Inside a tea box, two partitions separate a centre bay for spoons from the tea cells on either side. Each one runs from the front wall to the back wall, whose inner faces are 145 mm apart, and stands on a 3 mm thick floor. From the middle of its lower edge, the floor has openings 12.25 mm long and 3.25 mm wide at 40 mm either way. A cross partition butts against one face at the middle. Stacks of wrapped tea bags 30 mm high lean on it lightly, and it must stay below the 38 mm top edge of the walls. It is lowered in after the walls and floor are joined. Both faces and the top edge are in view and should look like dark wood. Use is indoors and dry, and the yearly need is 4,000.

Loads are slight, so thickness follows the floor openings: 3 mm MDF, bought with wood decor on both faces and laser-cut so that the top edge is dark too.

The strip is 144.75 mm long. The missing 0.25 mm lets it drop between walls that are already glued. At 37 mm high it stands above a 30 mm stack and 1 mm below the walls. Two feet, 12 mm wide and 2.8 mm long, fix its position in the floor and end just inside the underside. The ends are plain and butt against the walls, so they need no slots in the front of the box. Left and right halves are alike, so the assembler can put it in either way round.

CAD program (CadQuery, mm):

```python
"""Long divider."""

import cadquery as cq

DEPTH = 155
WALL, BOARD = 5, 3                  # walls and rims; panels and dividers
FOOT, FOOT_H = 12, 2.8              # tabs into the panels, short enough for thin board
FOOT_PITCH = 80
PLAY = 0.25                         # total gap between the strip's ends and the walls
DIVIDER_H = 37
INSIDE = DEPTH - 2 * WALL


def feet(pitch):
    return (
        cq.Workplane("XY")
        .pushPoints([(-pitch / 2, 0), (pitch / 2, 0)])
        .rect(FOOT, 2 * FOOT_H)
        .extrude(BOARD)
    )


length = INSIDE
pitch = FOOT_PITCH

strip = (
    cq.Workplane("XY")
    .box(length - PLAY, DIVIDER_H, BOARD, centered=(True, False, False))
    .union(feet(pitch))
)

result = strip
```
